One part serves as pivot shaft, release lever and carrying grip of a 4.4 kg jack stand. Take the pivot axis and the middle of the stand's collar as datum. The shaft runs front to back through 13.1 mm holes in two cheeks, 4.76 mm thick and 27.2 mm apart, and through a pawl 25 mm wide with a 12.8 mm bore. A 4 mm pin joins it to the pawl at the middle, and points 45 degrees up and outward when locked.

The pawl loads the shaft with 18.9 kN, square to that pin, and half as much again in overload. The part's own weight must turn the pawl into the column's teeth, which lie inboard. The grip therefore has to reach across, round a collar that extends 62 mm inboard and 18.4 mm to front and back. It must stay within 145 mm inboard and 90 mm in front. A hand may pull 250 N. Sheds are damp, and 40,000 are made yearly.

The shaft's strength decides the material. Each cheek takes 9,450 N, 9.7 mm from the centre of the pawl's half load, so bending is 9,450 × 9.7/190 = 480 MPa, and 725 MPa in overload. A 12.7 mm rod of 42CrMo4, quenched and tempered to about 900 MPa yield, holds that. Making shaft and grip from one rod saves a joint.

The rod is cut, chamfered, bent and drilled while soft, then hardened. The paint on the shaft must be thin, since a thick coat would spoil the fit. The pin hole lies square to the thrust, on the neutral axis, where it costs little strength.

From the shaft the rod turns 90 degrees at 23 mm radius and runs past the front of the collar. It then turns 80 degrees at 38 mm and ends in a 30 mm straight grip, whose tip lies on the stand's middle line, about 127 mm from the pivot. Its weight, 2.4 N, acts 54 mm inboard and drops the pawl in without a spring.

CAD program (OpenSCAD, mm):

```openscad
// Handle.

$fn = 192;
eps = 0.01;

ROD_D = 12.7;
ROD_CHAMFER = 1;
SHAFT_END = 23; // behind the collar's middle
// the three straights
SHAFT_L = 61;
RUN_L = 61;
GRIP_L = 30;
ELBOW_R = 23;
GRIP_R = 38;
GRIP_BEND = 80;
HANDLE_RISE = 4.5; // above level, when locked
PAWL_PIN_D = 4;
PIN_ANGLE = 45; // above level: square to the pawl's thrust, so that the hole lies on the shaft's neutral axis

// A straight along +z, chamfered at its free end, z = 0.
module end_straight(length) {
    hull() {
        cylinder(h = length, d = ROD_D - 2 * ROD_CHAMFER);
        translate([0, 0, ROD_CHAMFER])
            cylinder(h = length - ROD_CHAMFER, d = ROD_D);
    }
}

// A bend about the origin, from the -y side back through the angle.
module bend(radius, angle) {
    rotate_extrude(angle = angle)
        translate([radius, 0])
            circle(d = ROD_D);
}

// The rod: the shaft along -y, the run across the front, and the grip.
module rod() {
    elbow_y = SHAFT_END - SHAFT_L;
    run_y = elbow_y - ELBOW_R;

    // shaft
    translate([0, SHAFT_END, 0])
        rotate([90, 0, 0])
            end_straight(SHAFT_L + eps);

    translate([-ELBOW_R, elbow_y, 0])
        rotate([0, 0, -90])
            bend(ELBOW_R, 90);

    // run
    translate([-ELBOW_R + eps, run_y, 0])
        rotate([0, -90, 0])
            cylinder(h = RUN_L + 2 * eps, d = ROD_D);

    // grip
    translate([-ELBOW_R - RUN_L, run_y + GRIP_R, 0]) {
        rotate([0, 0, -90 - GRIP_BEND])
            bend(GRIP_R, GRIP_BEND);
        rotate([0, 0, -GRIP_BEND])
            translate([-GRIP_L, -GRIP_R, 0])
                rotate([0, 90, 0])
                    end_straight(GRIP_L + eps);
    }
}

module pin_hole() {
    rotate([0, 90 - PIN_ANGLE - HANDLE_RISE, 0])
        cylinder(h = 2 * ROD_D, d = PAWL_PIN_D, center = true);
}

module handle() {
    difference() {
        rod();
        pin_hole();
    }
}

handle();
```
